- The fixed part of a small outrunner motor that drives a drone's propeller. It holds the stator and both bearings.
- Heights are from the arm's mounting pad, z = 0.
- Bearings: two 683 (3 x 7 x 3), outer faces at z = 0 and z = 13.
- Stator: bore 8.65, from z = 4.3 to 12.3, bonded on. Its wire ends reach down to z = 3.4.
- The rotor's steel ring, 22 outside and 20 inside, turns above z = 4.5. Its magnets clear the stator by only 0.18.
- Four M2 screws come up through the pad on a 16 mm circle and reach z = 2.7.
- Three motor leads go down through the pad at about radius 7. The winding loses about 12 W in loaded hover, and its cooling air must get out below.
- Load: 6.5 N of lift, 0.11 N m. 12,000 a year.
- Finish: colour anodised.

The rotor runs very close to the stator, so the two bearings must share one axis. I turn the base from 6061 bar and bore both seats in one chucking, 6.995 for a light press. Between them the bore drops to 6, and each bearing stops on that shoulder. Their centres are 10 mm apart. Both seats are plugged while the base is anodised: a film 0.01 thick would close them by about 0.01 and triple the 0.005 press.

The tube is 8.6 outside, which leaves 0.8 mm of wall round the bearings and a bond line under the stator. A 9.6 mm step holds the stator at z = 4.3.

The floor is 3 thick. The M2 screws get 2.7 mm of thread and their tips stay below the wire ends. Round the floor I leave a rim 0.9 wide, up to z = 4.2, which clears the turning ring by 0.3. Four 4.8 mm holes at radius 7.4 sit between the screws: one for the leads, three for air.

The part in CadQuery (millimetres):

```python
"""Motor base."""

import cadquery as cq

MOTOR_D = 22
BASE_H, BASE_FLOOR, BASE_RIM = 4.2, 3, 0.9
MOTOR_PCD, MOTOR_SCREW_D = 16, 2
TUBE_D, TUBE_SEAT_D, TUBE_H, TUBE_BORE = 8.6, 9.6, 13, 6
BEARING_D = 7
BEARING_W = 3
LEAD_Y, LEAD_HOLE_D = 7.4, 4.8  # four holes leave the base spoked: one takes the phase leads, three let the cooling air out
STATOR_Z = 4.3
SEAT_PRESS = 0.005  # interference of the bearings in the tube, each against a shoulder
LEAD_IN = 0.3

r, tube, seat, bearing, bore = MOTOR_D / 2, TUBE_D / 2, TUBE_SEAT_D / 2, (BEARING_D - SEAT_PRESS) / 2, TUBE_BORE / 2
base = (
    cq.Workplane("XZ")
    .polyline([
        (bearing + LEAD_IN, 0), (r - LEAD_IN, 0), (r, LEAD_IN), (r, BASE_H), (seat, BASE_H), (seat, STATOR_Z), (tube, STATOR_Z),
        (tube, TUBE_H - LEAD_IN), (tube - LEAD_IN / 2, TUBE_H), (bearing + LEAD_IN, TUBE_H), (bearing, TUBE_H - LEAD_IN),
        (bearing, TUBE_H - BEARING_W), (bore, TUBE_H - BEARING_W), (bore, BEARING_W), (bearing, BEARING_W), (bearing, LEAD_IN)])
    .close()
    .revolve(360, (0, 0, 0), (0, 1, 0))
)
# room for the end turns
base = base.cut(cq.Workplane("XY", origin=(0, 0, BASE_FLOOR)).circle(r - BASE_RIM).circle(seat).extrude(BASE_H))
base = base.cut(cq.Workplane("XY").polarArray(MOTOR_PCD / 2, 45, 360, 4).circle(MOTOR_SCREW_D / 2).extrude(BASE_FLOOR))
base = base.cut(cq.Workplane("XY").polarArray(LEAD_Y, 0, 360, 4).circle(LEAD_HOLE_D / 2).extrude(BASE_FLOOR))

result = base
```
